The carriage joins the plate tray of a microplate dispenser to its ball rail and drive belt, and moves 189 mm along the rail. From the middle of the rail block's top (x forward, y right seen from the front, z up), it sits on the block, 27 x 34.7 mm with M3 threads 20 x 15 mm apart, carries the tray's frame at z 7 from x 18 forward, grips a belt 6 mm wide and 1.3 mm thick that runs over x 0 with its underside at z 9, under a 2 mm clamp plate, and backs a 2.7 mm spring lying at x 22.5, z 4.3 from y 41 to 53. Nozzles can press on the tray with 100 N, centred up to 87 mm in front of the rail, fingers reach through the tray beyond x 32, and a bulkhead stands at x -15; 300 are needed a year.

Pressing nozzles load the tray with 100 N, 87 mm in front of the rail, so the carriage is one piece of aluminium 6061-T6, 10 mm thick, milled and anodised. Across the front screw holes, 77 mm from that load, at least 20 mm of width is left: 100 x 77 x 6 / (20 x 10²) = 23 MPa, where the alloy yields near 275.

The frame lies on a 7 mm thick shelf, 117 mm long, which ends where the fingers need room. Two holes for 2.5 mm pins, 88 mm apart, square the frame.

The belt lies in a groove 7 mm wide and 1 mm deep. It stands 0.3 mm proud, so the clamp squeezes its teeth before it lands. The block's screws are sunk 5 mm, which keeps their 3 mm heads below the clamp. A 3.1 mm bore, 7 mm deep, guides the spring. Behind the rail, the carriage stops 0.8 mm short of the bulkhead.

The part in FreeCAD (millimetres):

```python
"""Carriage, drawn from the middle of the plate's nest, on top of the tray: x runs back, y left seen from the front, z up.
The middle of the rail block's top lies at (81.5, 0, -12)."""

import FreeCAD as App
import Part
from FreeCAD import Vector

UP = Vector(0, 0, 1)
RIGHT = Vector(0, -1, 0)
CLEAR = {2.2: 2.5, 2.5: 2.9, 3: 3.4, 4: 4.5}
press = 0.02
deck = 15
sheet_t = 2
block_w = 27
block_h = 13
short_holes = [(x, y) for x in (-7.5, 7.5) for y in (-10, 10)]
travel_x = 156
belt_z = 44
belt_r = 5.7
belt_t = 1.3
belt_w = 6
nest_at = (74.5, -94.5, 40)
tray_half = 72.5
tray_t = 1
frame_t = 4
frame_back = 63.5
grip_window = (37.5, 49.5, -17, 22)
under = -tray_t - frame_t
tray_screws = [(53.5, y, 0) for y in (64.5, 30, -23.5)]
carrier_pins = [(59, y, 2) for y in (60, -28)]
pusher_spring_at, pusher_spring = (59, -53, -7.7), (2.7, 0.35, 12)  # outside, wire, fitted length
carriage_y, carriage_half = (-48, 69), 16
belt_pinch = 0.3  # the clamp lands on the carriage with the teeth of the belt squeezed this much
belt_local = (travel_x - nest_at[0], 0, belt_z - belt_r - belt_pinch - nest_at[2])
clamp_screws = [(belt_local[0] + s, 0, belt_local[2] + sheet_t) for s in (-7, 7)]


def block(x, y, z):
    """A box between two limits on each axis."""
    return Part.makeBox(x[1] - x[0], y[1] - y[0], z[1] - z[0], Vector(x[0], y[0], z[0]))


def both(half):
    return -half, half


def holes(points, d, deep, out=UP):
    """Cylinders that go in from the points, against the direction out."""
    return [Part.makeCylinder(d / 2, deep, Vector(*p) - out * deep, out) for p in points]


low, pad = deck + block_h - nest_at[2], belt_local[2]
neck, end = frame_back + 4, belt_local[0] + block_w / 2 + 0.7

plan = [(grip_window[1], carriage_y[0]), (neck, carriage_y[0]), (neck, -carriage_half), (end, -carriage_half), (end, carriage_half),
        (neck, carriage_half), (neck, carriage_y[1]), (grip_window[1], carriage_y[1])]
outline = Part.makePolygon([Vector(x, y, low) for x, y in plan + plan[:1]])
carriage = Part.Face(outline).extrude(Vector(0, 0, pad - low))
corners = [e for e in carriage.Edges
           if abs(e.CenterOfMass.x - neck) < 1e-3
           and abs(abs(e.CenterOfMass.y) - carriage_half) < 1e-3
           and e.BoundBox.ZLength > 1]
carriage = carriage.makeFillet(6, corners)

carriage = carriage.cut(block((0, frame_back + 0.5), both(tray_half), (under, 0)))

# the travel rail runs along y
block_screws = [(belt_local[0] - y, x, pad) for x, y in short_holes]
cuts = holes(block_screws, CLEAR[3], pad - low)
cuts += holes(block_screws, 6, pad - low - 5)

belt_x = belt_local[0]
belt_half = (belt_w + 1) / 2
cuts.append(block((belt_x - belt_half, belt_x + belt_half), both(tray_half), (pad + belt_pinch - belt_t, pad)))

cuts += holes(clamp_screws, 3, 15)
cuts += holes(tray_screws, 2.5, 15)
cuts += holes(carrier_pins, 2.5 - press, 15)
cuts += holes([pusher_spring_at], 3.1, pusher_spring[2], RIGHT)
for tool in cuts:
    carriage = carriage.cut(tool)

result = carriage.removeSplitter()
Part.show(result)
```
